An assist suit's arm unit is lifted by a gas spring, and this pin anchors the spring's tube end. Measure from the arm's middle plane. The spring's eye is 6 mm thick with a 6.1 mm bore and sits in the middle. A sliding fork with a 6.1 mm cross bore straddles it, out to 12.6 mm each side. Two side plates follow, 3.04 mm thick, with outer faces at 16.14 mm and slots 6.5 mm wide.

The spring pushes with up to 500 N across the pin, and its eye rocks about 10° at every arm raise, 200,000 times a year, in grease. Sweat and dust get in. A cloth cover lies 21 mm from the middle plane on both sides. Dealers change springs with hand tools, so the pin must come out by hand once the spring is slack. We need 1,000 a year.

The eye rubs on the pin under load, so the surface must be hard, and sweat rules out plain steel. I turn it from 420 stainless, then induction-harden and grind the shank to 5.96 mm. That slides through the 6.1 mm bores by hand.

If the side plates carried all the load, the bending would be 250 N × 13.1 mm = 3.3 N m. On a 5.96 mm shank that is about 160 MPa, low for hardened 420. The eye's bearing pressure is 500 / (6 × 6) = 14 MPa.

A 10.6 mm head, 1.5 mm thick, stops one side. The other has a 5 mm groove, 0.8 mm wide, for a standard 0.7 mm E-clip. The grip under the head is 34.5 mm: 32.3 mm over the plates, a 1.6 mm nylon washer and 0.6 mm of play. The tip ends 20.7 mm from the middle plane, just inside the cover. Its chamfer leads the pin through five openings in a row.

The part in build123d (millimetres):

```python
"""Spring pin. z = 0 is under the head, at a side plate's outer face, 16.14 from the arm's middle plane; z runs toward the tip."""

from build123d import *

RUN_PLAY = 0.04
FLANGE = 1  # of the arm's bearing bush, between the knuckle that the arm turns on and each side plate
END_PLAY = 0.1
KNUCKLE_WIDTH = 24
SPRING_PIN_D, SPRING_PIN_HEAD, CLIP_GROOVE, CLIP_T = 6, (10.6, 1.5), 5, 0.7  # E-clip DIN 6799 5
SHEET = 3.04
GAP = KNUCKLE_WIDTH / 2 + FLANGE + END_PLAY  # half the room between the side plates


def rounded(corners):
    """An outline from its (x, y, radius) corners."""
    with BuildSketch() as outline:
        Polygon(*[c[:2] for c in corners], align=None)
        for x, y, radius in corners:
            if radius:
                fillet(outline.vertices().sort_by_distance((x, y, 0))[0], radius)
    return outline.sketch


SHANK, GRIP = SPRING_PIN_D - RUN_PLAY, 2 * (GAP + SHEET) + 2.2  # under the head: both plates, the gap, a washer and 0.6 of play
PIN_TIP, GROOVE_TO, (HEAD_D, HEAD_T) = GRIP + 2.4, GRIP + CLIP_T + 0.1, SPRING_PIN_HEAD
SPRING_PIN_PROFILE = [(0, PIN_TIP), (SHANK - 1, PIN_TIP), (SHANK, PIN_TIP - 0.5), (SHANK, GROOVE_TO), (CLIP_GROOVE, GROOVE_TO), (CLIP_GROOVE, GRIP), (SHANK, GRIP), (SHANK, 0),
                      (HEAD_D, 0), (HEAD_D, 0.4 - HEAD_T), (HEAD_D - 0.8, -HEAD_T), (0, -HEAD_T)]
profile = SPRING_PIN_PROFILE

with BuildPart() as body:
    with BuildSketch(Plane.XZ):
        add(rounded([(d / 2, z, sum(radius)) for d, z, *radius in profile]))
    revolve(axis=Axis.Z)

result = body.part
```
